- This piece carries the nose and jaws of a hand riveter and turns on the tool's body.
- Datum: the nose's centre line; z up from the nose's face, x toward the handles, in mm.
- A nosepiece screws in, M8 x 1, its hexagon seated at z = 6.5. It pushes up with 3 kN.
- A jaw case, 16.9 mm across and 45 mm long, rests at z = 16.5 and rises 7 mm. Its lug, 13.5 mm wide, reaches x = 12.3, from 17.5 to 35.5 mm above the case's foot.
- A crank 16 mm wide turns on a 6.9 mm pin at (31.3, 38.5), loaded with 3.2 kN. The pin allows 27 mm of width.
- The joint's axis passes through (34.5, 61.5) at 45°, with an M14 x 1 axle and a 27 mm washer square to it.
- A 2 mm cover closes the top at z = 81.5, held by M2.5 screws at x = 6, 10.8 mm each side.
- The nose must reach a rivet 13 mm from a flange 25 mm high.
- Dies take two slides at most. 30,000 a year.

Three cavities meet in this piece: a barrel for the jaw case, a slot for its lug and a pocket for the crank. Die casting in aluminium A380 forms them with the two slides allowed. One comes from the top for barrel, slot and cover recess. The other comes from below for the crank's pocket, which therefore stays open underneath and lets the crank in.

The barrel is 22.5 mm outside and reamed to 17 mm. Its radius of 11.25 mm passes the flange, and the wider part starts about 29 mm up. The 2.75 mm wall carries the nosepiece's push at 3,000 / 171 = 18 MPa.

Beside the crank the walls are about 4.8 mm thick at the pin. Half of 3.2 kN on each gives 48 MPa of bearing pressure.

The sloping wall is 5 mm thick and tapped for the axle. Its face is machined after casting, so that the washer sits square to the axle. The outside is powder coated.

The model, in CadQuery:

```python
"""Head."""

import math
import cadquery as cq

SWIVEL = cq.Plane(origin=(34.5, 0, 61.5), xDir=(1, 0, -1), normal=(1, 0, 1))
SLOPE_WALL = 5
FACING = 0.3
ARM = 14
HEAD_PIVOT_AT = -18.5
PIVOT_D = 7
HEAD_HALF = 13.5


def on_slope(along, across):
    """The (x, z) of a point given along and across the swivel's axis."""
    point = SWIVEL.toWorldCoords((across, 0, along))
    return point.x, point.z


HEAD_PIVOT = on_slope(HEAD_PIVOT_AT, ARM)
HEAD_TOP, HEAD_FRONT, HEAD_BOTTOM, HEAD_DRAFT = 81.5, -11.5, 29.5, 1.5
HEAD_SIDE = [(HEAD_FRONT, HEAD_TOP), (HEAD_FRONT, 41.5), (12, HEAD_BOTTOM), (37.5, HEAD_BOTTOM), on_slope(FACING, 24.5), on_slope(FACING, -22.5), (13.5, HEAD_TOP)]
HEAD_RADII, EDGE_R, FRONT_R = [2.5, 2.5, 3, 3, 2.5, 8, 3], 1, 4.5
BARREL_D, BARREL_END_D, BARREL_CONE_TOP, BARREL_BLEND = 22.5, 14, 13.5, 1
BORE_D, BORE_FLOOR, CORE_DRAFT = 17, 16.5, 1.3
POCKET_X, POCKET_HALF = (12.8, 45), 7.8  # at its top; the crank goes in through the open underside
LUG_ROOM_X, LUG_ROOM_HALF, LUG_ROOM_FLOOR = 12.7, 7.25, 33.3
CAP_T, CAP_TAB_X, CAP_TAB_W, CAP_PLAY = 2, 6, 8, 0.3
CAP_FRONT = -9.2
CAP_REAR = 13.5
CAP_HALF = 9.5
SCREW_D = 2.5
SCREW_L = 8
SCREW_Y = 10.8
CAP_Z = HEAD_TOP - CAP_T
SCREWS = [(CAP_TAB_X, -SCREW_Y), (CAP_TAB_X, SCREW_Y)]
HEX_H = 6.5
NOSE_THREAD = 8
AXLE_THREAD = 14


def outline(plane, corners, radii, grow=0):
    """A closed wire through corners, rounded by one radius for each; a convex one can be grown outward."""
    points = [cq.Vector(*corner) for corner in corners]
    wire = plane
    for i, (corner, radius) in enumerate(zip(points, radii)):
        back = (points[i - 1] - corner).normalized()
        ahead = (points[(i + 1) % len(points)] - corner).normalized()
        inward = (back + ahead).normalized()
        half_angle = back.getAngle(ahead) / 2
        corner = corner - inward * (grow / math.sin(half_angle))
        radius = radius + grow if radius else 0
        reach = radius / math.tan(half_angle)
        start, end = corner + back * reach, corner + ahead * reach
        wire = wire.lineTo(start.x, start.y) if i else wire.moveTo(start.x, start.y)
        if radius:
            middle = corner + inward * (radius / math.sin(half_angle) - radius)
            wire = wire.threePointArc((middle.x, middle.y), (end.x, end.y))
    return wire.close()


def drafted(plane, height, corners, radii, draft):
    """A solid that widens by the draft from its outline on the plane to the given height."""
    grow = abs(height) * math.tan(math.radians(draft))
    near = outline(plane, corners, radii).val()
    far = outline(plane.workplane(offset=height), corners, radii, grow).val()
    return cq.Workplane(obj=cq.Solid.makeLoft([near, far]))


def both_sides(half, radii):
    """The corners and radii of a plan outline from those of its +y half."""
    return half + [(x, -y) for x, y in reversed(half)], radii + radii[::-1]


def cap_outline(play=0, run_out=0):
    """The cap plate between the head's walls, with a tab through each; with play and run-out, its recess."""
    rear, front, tip, half = CAP_TAB_X + CAP_TAB_W / 2 + play, CAP_TAB_X - CAP_TAB_W / 2 - play, HEAD_HALF + run_out, CAP_HALF + play
    return both_sides([(CAP_REAR + run_out, half), (rear, half), (rear, tip), (front, tip), (front, half), (CAP_FRONT - play, half)], [1, 1, 1, 1, 1, 2.5])


def below_slope(depth=0):
    """The space under the swivel's face, or under a plane at a depth below it."""
    return cq.Workplane(SWIVEL).workplane(offset=-depth).rect(300, 300).extrude(-300)


def head_top_core():
    """What the upper slide leaves: the cap's recess and the slot for the jaw case's lug."""
    lug_room = drafted(
        cq.Workplane("XY", origin=(0, 0, LUG_ROOM_FLOOR)),
        CAP_Z - LUG_ROOM_FLOOR,
        *both_sides([(LUG_ROOM_X, LUG_ROOM_HALF), (1.5, LUG_ROOM_HALF)], [1, 1]),
        CORE_DRAFT,
    )
    recess = outline(cq.Workplane("XY", origin=(0, 0, CAP_Z)), *cap_outline(CAP_PLAY, 6)).extrude(30)
    return lug_room.union(recess)


def head_lower_core():
    """The crank's pocket under the sloping wall, open below."""
    pocket = drafted(
        cq.Workplane("XY", origin=(0, 0, CAP_Z)),
        -CAP_Z - 20,
        *both_sides([(POCKET_X[1], POCKET_HALF), (POCKET_X[0], POCKET_HALF)], [1, 0]),
        CORE_DRAFT,
    )
    return pocket.intersect(below_slope(SLOPE_WALL)).faces(">(1,0,1)").edges("not <X").fillet(0.8)


def on_barrel(edge):
    """Whether an edge is part of the seam between the barrel and the head."""
    return (
        edge.geomType() != "LINE"
        and edge.Center().z > BARREL_CONE_TOP + 8
        and all(abs(math.hypot(p.x, p.y) - BARREL_D / 2) < 0.01 for p in edge.positions([0, 0.5, 1]))
    )


def head_casting():
    body = (
        drafted(cq.Workplane("XZ", origin=(0, -HEAD_HALF, 0)), -HEAD_HALF, HEAD_SIDE, HEAD_RADII, HEAD_DRAFT)
        .faces("<Y")
        .edges()
        .fillet(EDGE_R)
        .mirror("XZ", union=True)
    )
    plan = outline(
        cq.Workplane("XY"),
        *both_sides([(HEAD_FRONT - 0.5, HEAD_HALF + 0.5), (60, HEAD_HALF + 0.5)], [FRONT_R, 0]),
    ).extrude(100)
    barrel = outline(
        cq.Workplane("YZ"),
        [(0, HEX_H), (BARREL_END_D / 2, HEX_H), (BARREL_D / 2, BARREL_CONE_TOP), (BARREL_D / 2, 45), (0, 45)],
        [0, 2, 4, 0, 0],
    ).revolve(360, (0, 0, 0), (0, 1, 0))
    return (
        body.intersect(plan)
        .union(barrel)
        .edges()
        .filter(on_barrel)
        .fillet(BARREL_BLEND)
        .cut(head_top_core())
        .cut(head_lower_core())
    )


axle_hole = cq.Workplane(SWIVEL).circle(AXLE_THREAD / 2).extrude(SLOPE_WALL + 1, both=True)
bore = cq.Workplane("XY", origin=(0, 0, BORE_FLOOR)).circle(BORE_D / 2).extrude(HEAD_TOP)
nose_hole = cq.Workplane("XY").circle(NOSE_THREAD / 2).extrude(BORE_FLOOR)
screw_holes = cq.Workplane("XY", origin=(0, 0, CAP_Z - SCREW_L)).pushPoints(SCREWS).circle(SCREW_D / 2).extrude(SCREW_L)
pivot_hole = cq.Workplane("XZ").moveTo(*HEAD_PIVOT).circle(PIVOT_D / 2).extrude(20, both=True)

result = (
    head_casting()
    .intersect(below_slope())
    .cut(axle_hole)
    .cut(bore)
    .cut(nose_hole)
    .cut(screw_holes)
    .cut(pivot_hole)
)
```
